Grease must stay in and rail dust out at the end of a crane wheel's bearing housing, whose bore is 140.02 mm and runs 18.3 mm outward from the face of the circlip that this part rests against. The axle's end, 80 mm across, normally stops 0.8 mm short of that face, but can come 4 mm past it when the wheel is set sideways, and it turns at 51 rpm. Fitters lever the part out and throw it away at each setting, so it should be cheap; 800 a year are needed for new blocks, for halls at -20 to 60 °C.

A part that is thrown away at each setting should be one piece with no screws. I press it from DC01 sheet, 1.21 mm thick, which draws easily: a laser-cut disc is drawn and embossed in one stroke, then trimmed.

A flat ring rests on the circlip and sets the depth. The middle is a boss raised 14 mm, which keeps 10 mm clear of the axle's end at its furthest, and leaves room for grease. It slopes from 110 to 84 across, so it leaves the die without undercut.

The rim stands outward, 12 mm high, and is ground to 140.12, a press fit of 0.1 mm in the bore; sealant closes what is left. Above the bend a straight land of 8.3 mm does the gripping. Inside bends of 2.5 mm, two thicknesses, keep the sheet from cracking. In place, the whole cover lies about 3 mm inside the housing's mouth, out of the way of knocks.

CAD program (OpenSCAD, mm):

```openscad
// Cover.

$fn = 96;

BEARING_OD = 140;
BEARING_SEAT = BEARING_OD + 0.02;  // H7: the outer rings slide when the gauge is set
// the rim is ground to its press fit and set in anaerobic sealant
COVER_T = 1.21;
COVER_GRIP = 0.1;
COVER_RIM = 12;
COVER_BEND = 2.5;
BOSS_FOOT_D = 110;
BOSS_TOP_D = 84;
BOSS_H = 14;
eps = 0.01;

// The cover's outward face in section, closed over the top: boss, flat ring and rim.
// It runs on past the axis, so that the boss stays flat there.
module cover_inside(rim_d = BEARING_SEAT + COVER_GRIP) {
    rim = rim_d / 2 - COVER_T;
    // foot and rim bends
    offset(r = COVER_BEND) offset(delta = -COVER_BEND)
        // bend at the boss's top edge
        offset(r = -(COVER_BEND + COVER_T)) offset(delta = COVER_BEND + COVER_T)
            polygon([
                [-BOSS_TOP_D / 2, COVER_T + BOSS_H],
                [BOSS_TOP_D / 2, COVER_T + BOSS_H],
                [BOSS_FOOT_D / 2, COVER_T],
                [rim, COVER_T],
                [rim, 4 * BOSS_H],
                [-BOSS_TOP_D / 2, 4 * BOSS_H]
            ]);
}

module cover_section() {
    intersection() {
        difference() {
            offset(delta = COVER_T) cover_inside();
            cover_inside();
        }
        polygon([
            [0, -eps],
            [BEARING_OD, -eps],
            [BEARING_OD, COVER_RIM],
            [BOSS_FOOT_D / 2, COVER_RIM],
            [BOSS_FOOT_D / 2, 2 * BOSS_H],
            [0, 2 * BOSS_H]
        ]);
    }
}

module cover() {
    rotate_extrude($fn = 360) cover_section();
}

cover();
```
